Two reels on a taping machine, one of carrier tape and one of cover film, are braked by felt washers on fixed steel axles of 12.8 mm diameter, and each washer needs a stationary backing that also sets where its reel stands along the axle. At the rearmost setting the backing rests on the axle's 24 mm shoulder and the felt, 44 mm outside, 13 mm inside and 2 mm thick, begins 10 mm in front of that shoulder; for other tapes the backing is moved forward with a hand tool and must hold there on the plain round axle. A spring presses reel and felt against it with 11 N, which gives a drag of up to 0.08 N m. The machine works in a dry room, and 400 pieces are needed a year.

What matters here is a flat face that stays where it is put. The felt presses with 11 N on about 1,390 mm², or 0.008 MPa, so plastic is strong enough. Acetal also slides along the axle without scoring it. I turn the disc from rod and part it off, since 400 a year would not pay for a mould.

It is 50 mm across, which supports the 44 mm felt out to its rim with 2.5 mm of flat face to spare, and 10 mm thick to fill the space between shoulder and felt. The 12.9 mm bore has 0.1 mm of play, so the disc moves by hand yet stands nearly square.

One M4 set screw, halfway along the thickness, grips the axle at any setting. At a radius of 6.4 mm it must resist 0.08 / 0.0064 = 12.5 N of drag, besides the spring's push. Its thread is 9.5 mm long, because threads in acetal are weak. The outer 9 mm of the hole is opened to 4.5 mm, so the screw drops straight to its thread.

The model, in CadQuery:

```python
"""Brake disc. It stands still on its axle, backs the felt washer and lines the reel up with the track."""

import cadquery as cq

CLEAR = {3: 3.4, 4: 4.5, 5: 5.5, 6: 6.6, 8: 9}  # ISO 273 medium
ARBOR_D = 12.8
BRAKE_D = 50
BRAKE_L = 10

disc = (
    cq.Workplane("XY")
    .circle(BRAKE_D / 2)
    .circle((ARBOR_D + 0.1) / 2)
    .extrude(BRAKE_L)
    .faces("<Z or >Z")
    .edges()
    .chamfer(0.5)
    .copyWorkplane(cq.Workplane("ZX", origin=(0, BRAKE_D / 2, BRAKE_L / 2)))
    .cboreHole(4, CLEAR[4], 9, depth=22)  # tapped M4
)

result = disc
```
